Between a gripper's jaw and its guide runs a row of five balls on each side. They need spacing so that they don't rub on each other or bunch up. Datum: the middle ball's centre, mm.
- Balls: 3 diameter, at 3.45 pitch.
- Gap between jaw and guide wall: 0.5, centred on the balls.
- The guide's floor is 2.6 below the balls' centres, and its top edge 2.4 above.
- Stops on the jaw's ends, 21 apart, limit the row; the balls have to meet them first, not this part. The row rolls 1.75 each way along the jaw.
- Row and balls are slid in together from one end.
- Grease and some coolant, two cycles a second.
- Six per gripper, so 3,000 a year.

Only 0.5 mm is free beside the jaw, so the cage is a flat strip 0.3 mm thick. Pockets of 3.1 mm at the given pitch leave webs of 0.35 mm between the balls. Webs that narrow need a springy metal, and coolant gets in, so I use 301 stainless spring strip, laser-cut and tumbled.

The strip is 15.6 mm long, while the row of balls measures 16.8 mm. The end pockets are therefore open, and each end ball stands 0.6 mm proud to meet the stop. The openings are 2.5 mm wide, less than a ball, so the end balls can't leave lengthwise.

A height of 4.4 mm keeps the strip 0.4 mm off the guide's floor and 0.2 mm below its top edge. The corners are rounded so that they don't catch when the row is slid in.

CAD program (CadQuery, mm):

```python
"""Ball cage. Strip that keeps the balls of one row apart; it runs in the gap between jaw and guide."""

import cadquery as cq

LEAD = 0.5  # radius of the corners, which lead the strip in
BALLS_IN_ROW, BALL_PITCH = 5, 3.45
CAGE_L, CAGE_H, CAGE_T, POCKET_D = 15.6, 4.4, 0.3, 3.1  # its end pockets are open, so that the balls meet the stops


def ball_places():
    """The balls of one row, from its middle."""
    return [(BALL_PITCH * (k - (BALLS_IN_ROW - 1) / 2), 0) for k in range(BALLS_IN_ROW)]


cage = (
    cq.Workplane("XY")
    .box(CAGE_L, CAGE_H, CAGE_T)
    .edges("|Z")
    .fillet(LEAD)
    .faces(">Z")
    .workplane(origin=(0, 0, 0))
    .pushPoints(ball_places())
    .hole(POCKET_D)
)

result = cage
```
